Inside a powered prosthetic ankle, a turning nut pulls a ball screw up and down. Your part holds the nut's bearings and rocks a few degrees between two side pins as the foot moves. The datum is the point where the pins' line crosses the screw's axis.

Two angular-contact bearings, 15 x 32 x 9 mm, are stacked from 8 to 26 mm above the datum. The nut's spindle, 23.5 mm across, hangs below them. A motor plate lies 22 mm above the datum, fixed by four M3 screws at 14 mm fore and aft and 14.5 mm to each side. The upper bearing stands in a 32 mm recess in its underside, 4 mm deep, under a lip that must clamp the outer rings.

The side pins are 8 mm, each in a bush of 10 mm outside diameter and 5 mm length. They reach in to 13.5 mm from the axis, and have a 10 mm shoulder that ends 18.6 mm from it. The cheeks that hold them are 38 mm apart, and the motor's body begins 18.4 mm ahead of the axis.

Screw force: 1.8 kN every stride, 2.9 kN peak. Build rate: 150 a year.

Bearing seat and pin bores must be square to each other, and there is little room round a 32 mm bearing. A block milled from 7075 gives both: bored from above, then reamed across in one line.

It is 37 mm wide, so it rocks with 0.5 mm to each cheek and 0.1 mm to each pin's shoulder, and 36 mm long, just short of the motor. That leaves 2.5 and 2 mm of wall beside the bearings. The M3 threads go in the corners, where there is more metal.

The bearing bore is 13.7 mm deep, and the block's top lies 0.3 mm below the motor plate. The plate therefore bears on the outer rings and clamps them against the lower shoulder.

Under the bearings a 25 mm bore clears the spindle and leaves 6 mm of wall at each side, enough for a 5 mm bush. Each bush takes half the peak, 1.45 kN on 8 x 5 mm: 36 MPa. The lower part is narrowed to 31 mm with large corner radii.

The model, in CadQuery:

```python
"""Carrier. x runs forward and y sideways from the screw's axis, z up; the datum, where the pins' line crosses that axis, is at z = 131."""

import math
import cadquery as cq

SIDES = (-1, 1)
EDGE = 0.3  # chamfer on turned edges and at the mouths of seats
DRILL_POINT = 140

TRUNNION_Z = 131
EYE_BORE = 10
BEARING_Z = 139
CARRIER_Z = 123
PLATE_Z = 153
CARRIER_TOP = PLATE_Z - 0.3  # the outer rings stand proud, so the motor plate clamps them
NUT_BEARING, BEARING_SHOULDERS, CARRIER_HALF, PLATE_SCREWS = (15, 32, 9), (19.5, 28.5), 18.5, [(a * 14, b * 14.5) for a in SIDES for b in SIDES]


def point_length(d):
    return d / 2 / math.tan(math.radians(DRILL_POINT / 2))


def plan(length, width, r, z0, z1):
    """Extrudes a centred (x, y) rectangle with rounded corners."""
    return (
        cq.Workplane("XY", origin=(0, 0, z0))
        .rect(length, width)
        .extrude(z1 - z0)
        .edges("|Z")
        .fillet(r)
    )


def turned(points):
    """Revolves an (r, z) outline about the z axis."""
    return cq.Workplane("XZ").polyline(points).close().revolve(360, (0, 0, 0), (0, 1, 0))


# bearing seat, relief at its shoulder and the bore below
seat_r, relief_r, bore_r = NUT_BEARING[1] / 2, BEARING_SHOULDERS[1] / 2, 25 / 2
seat = turned([
    (0, CARRIER_TOP),
    (seat_r + EDGE, CARRIER_TOP),
    (seat_r, CARRIER_TOP - EDGE),
    (seat_r, BEARING_Z),
    (relief_r, BEARING_Z),
    (relief_r, BEARING_Z - 0.5),
    (bore_r, BEARING_Z - 0.5),
    (bore_r, CARRIER_Z - 0.5),
    (0, CARRIER_Z - 0.5),
])

# M3 thread, 8 deep, with its pilot hole
tap_d, tap_depth, pitch = 3, 8, 0.5
pilot_d, pilot_depth = tap_d - pitch, tap_depth + 2 * pitch
tap = turned([
    (0, 0),
    (tap_d / 2, 0),
    (tap_d / 2, -tap_depth),
    (pilot_d / 2, -tap_depth),
    (pilot_d / 2, -pilot_depth),
    (0, -pilot_depth - point_length(pilot_d)),
])

carrier = (
    plan(2 * CARRIER_HALF - 1, 2 * CARRIER_HALF, 4, BEARING_Z - 1, CARRIER_TOP)
    .union(plan(31, 2 * CARRIER_HALF, 9, CARRIER_Z, BEARING_Z - 1))
    .cut(seat)
)
for x, y in PLATE_SCREWS:
    carrier = carrier.cut(tap.translate((x, y, CARRIER_TOP)))

# cross bore for the pins, chamfered at its +y mouth
carrier = (
    carrier.copyWorkplane(cq.Workplane("ZX", origin=(0, CARRIER_HALF, TRUNNION_Z)))
    .pushPoints([(0, 0)])
    .cskHole(EYE_BORE, EYE_BORE + 2 * EDGE, 90)
)

result = carrier
```
